Cross wall in a fan-cooled controller. It steers air through two heat sinks, passes cables and ties floor to sides. Datum: middle of the lower rear edge; x right seen from the rear, y forward, z up.
- Brake sink, ending at y 113: 70 wide, with feet along its whole length out to x ±44, up to z 36.4; air slots x ±32, z 33 to 103, with a 34 x 16 resistor flange on its end at z 68.4. Drive sink, running forward from y 113: 76 x 26, centred x 50, on the floor (z 3.6), already fitted when this wall is lowered in.
- Floor: M4 at (-80/-45, 124); rims up to z 20.4.
- Sides 193 apart: M4 at y 131, z 84 and 100. Deck rims start at y 141. Cover underside z 108.8.
- Grommets for 14 mm holes, lips 18 across and 1.2 thick, (x, z): (-69.5, 48.6), (44, 42), (63, 42).
- Ribbon saddle, notch 26 x 6, low at x -7.
- Plugged cables cross the top, x 56 to 88.
- M3 tie points: (75, 58), (87, 70), (62, 70).
- 2,000 a year.

I bend this wall from 1.2 mm zinc-plated DC01 steel and place it at y 114, 1 mm in front of the brake sink and round the rear end of the drive sink, so little air slips past them.

The brake window is 64 x 60 mm. It is as wide as the sink's slots and lets the resistor's flange through. The drive sink's opening leaves 0.5 mm at the sides and top and is open below, so the wall drops over the sink.

Side flanges start at z 22, above the floor's rims, and run 25 mm forward, 2 mm short of the deck's. They hold the M4 collars for side panels and cover. The foot ends at x -32, which leaves the ribbon free to pass beneath the wall in its notch.

A notch 32 x 14 mm in the top edge takes the signal cables with their plugs on. Tie mounts screw into M3 collars.

I move the brief's grommet hole at (44, 42) to (45, 47). At (44, 42) it is too near the brake sink: the grommet's lip stands 1.2 mm out of the wall, and the sink's hot foot, 1 mm away, would press 0.2 mm into it. At (45, 47) the lip passes 1.6 mm above the foot and 1 mm beside the sink, and stays 0.7 mm clear of the next grommet's lip.

The part in CadQuery (millimetres):

```python
"""Bulkhead."""

import cadquery as cq

W = 196
H = 110
T, R = 1.2, 1  # sheet, inner bend radius
PLAY = 0.3  # inside each flank of the cover, for the coat and the bends
INNER = W / 2 - T - PLAY  # half the width between the side panels
RELIEF = R + 1.5 * T  # from a flange's outer face to the end of its relief
FLANGE = 18
TRAY_Z = 2 * T
FLOOR = TRAY_Z + T
SHIELD_POST = 25
SHIELD_Z = TRAY_Z + SHIELD_POST
BULKHEAD_Y, BULKHEAD_Z, BULKHEAD_FLANGE, BULKHEAD_FOOT = 114, (22, H - 2 * T), 25, -32  # its side flanges' span, its foot's end
COLLAR = 1.1  # height of the drawn and tapped collars
CLEAR = {3: 3.4, 4: 4.5}
FILTER_AT = (-69.5, 69)
FILTER_LEAD = (5, 20)
BRAKE_AT, BRAKE_SINK, BRAKE_POST = (0, 63), (70, 100, 70), 6  # in front of the fan
SINK_AT = (50, 233)
SINK = (76, 240, 26)
BRAKE_Z = SHIELD_Z + BRAKE_POST + BRAKE_SINK[2] / 2
BRAKE_WINDOW, NOTCH_X, NOTCH = (64, 60), 72, (32, 14)  # the notch passes the signal cables with their plugs on
BULKHEAD_CUTS = [(BRAKE_AT[0], BRAKE_Z, *BRAKE_WINDOW), (SINK_AT[0], FLOOR + SINK[2] / 2, SINK[0] + 1, SINK[2] + 1),
                 (NOTCH_X, BULKHEAD_Z[1] - NOTCH[1] / 2, *NOTCH)]
BUSH_D = 14
BUSHES = [(FILTER_AT[0], SHIELD_Z + T + FILTER_LEAD[1]), (45, 47), (63, 42)]  # mains, brake (clear of its sink's foot), motor
SENSOR_X = 75
MAGNET_X = 87
FAN_X = 62
TIE_Z = (58, 70, 70)
RIBBON_NOTCH = (26, 6)
SADDLE_CATCH, SADDLE_MOUTH = 0.5, 2  # the notch widens behind its mouth, for the barbs

INTERFACE = dict(place=(-31, 36), plugs=dict(control=(24, 24)))
SIDE_Y, COVER_Z, SIDE_Z = [10 + 121 * k for k in range(4)], 100, 84
BULKHEAD_SEATS = [(SIDE_Y[1], z) for z in (SIDE_Z, COVER_Z)]
BULKHEAD_FEET = [(x, BULKHEAD_Y + 10) for x in (-80, -45)]
BULKHEAD_TIES = list(zip((SENSOR_X, MAGNET_X, FAN_X), TIE_Z))
BULKHEAD_SADDLE = (INTERFACE["place"][0] + INTERFACE["plugs"]["control"][0], FLOOR + RELIEF)


def rear(y=BULKHEAD_Y):
    """Workplane on the wall, x across and y up."""
    return cq.Workplane("XZ", origin=(0, y, 0))


half, (low, high) = INNER - RELIEF, BULKHEAD_Z

# wall with its side flanges
wall = (
    cq.Workplane("XY", origin=(0, BULKHEAD_Y, low))
    .box(2 * INNER, BULKHEAD_FLANGE, high - low, centered=(True, False, False))
    .edges("|Z and <Y").fillet(R + T)
)
inside = (
    cq.Workplane("XY", origin=(0, BULKHEAD_Y + T, low))
    .box(2 * (INNER - T), BULKHEAD_FLANGE, high - low, centered=(True, False, False))
    .edges("|Z and <Y").fillet(R)
)
wall = wall.cut(inside)

# apron below the flanges
apron = cq.Workplane("XY", origin=(0, BULKHEAD_Y, FLOOR + RELIEF)).box(
    2 * half, T, low - FLOOR - RELIEF, centered=(True, False, False)
)

# foot
foot = (
    cq.Workplane("XY", origin=(-half, BULKHEAD_Y, FLOOR))
    .box(half + BULKHEAD_FOOT, FLANGE, low - FLOOR, centered=False)
    .edges("|X and <Y and <Z").fillet(R + T)
)
above = (
    cq.Workplane("XY", origin=(-half, BULKHEAD_Y + T, FLOOR + T))
    .box(half + BULKHEAD_FOOT, FLANGE, low - FLOOR, centered=False)
    .edges("|X and <Y and <Z").fillet(R)
)
wall = wall.union(apron).union(foot.cut(above))

# windows and bushes
for x, z, wide, tall in BULKHEAD_CUTS:
    wall = wall.cut(rear().center(x, z).rect(wide, tall).extrude(-T))
wall = wall.cut(rear().pushPoints(BUSHES).circle(BUSH_D / 2).extrude(-T))

# notch in the lower edge, which an edge saddle snaps into
x, z = BULKHEAD_SADDLE
wide, deep = RIBBON_NOTCH
for across, along in ((wide, deep), (wide + 2 * SADDLE_CATCH, deep - SADDLE_MOUTH)):
    wall = wall.cut(rear().center(x, z + deep - along / 2).rect(across, along).extrude(-T))

wall = wall.cut(
    cq.Workplane("XY", origin=(0, 0, FLOOR)).pushPoints(BULKHEAD_FEET).circle(CLEAR[4] / 2).extrude(T)
)

# tapped collars, drawn out of the back of the sheet
side_collars = (
    cq.Workplane("YZ", origin=(INNER - T - COLLAR, 0, 0))
    .pushPoints(BULKHEAD_SEATS).circle((4 + T) / 2).extrude(COLLAR)
)
wall = wall.union(side_collars).union(side_collars.mirror("YZ"))
wall = wall.cut(cq.Workplane("YZ").pushPoints(BULKHEAD_SEATS).circle(4 / 2).extrude(INNER + T, both=True))

wall = wall.union(rear(BULKHEAD_Y + T).pushPoints(BULKHEAD_TIES).circle((3 + T) / 2).extrude(-COLLAR))
wall = wall.cut(rear().pushPoints(BULKHEAD_TIES).circle(3 / 2).extrude(-(T + COLLAR)))

result = wall
```
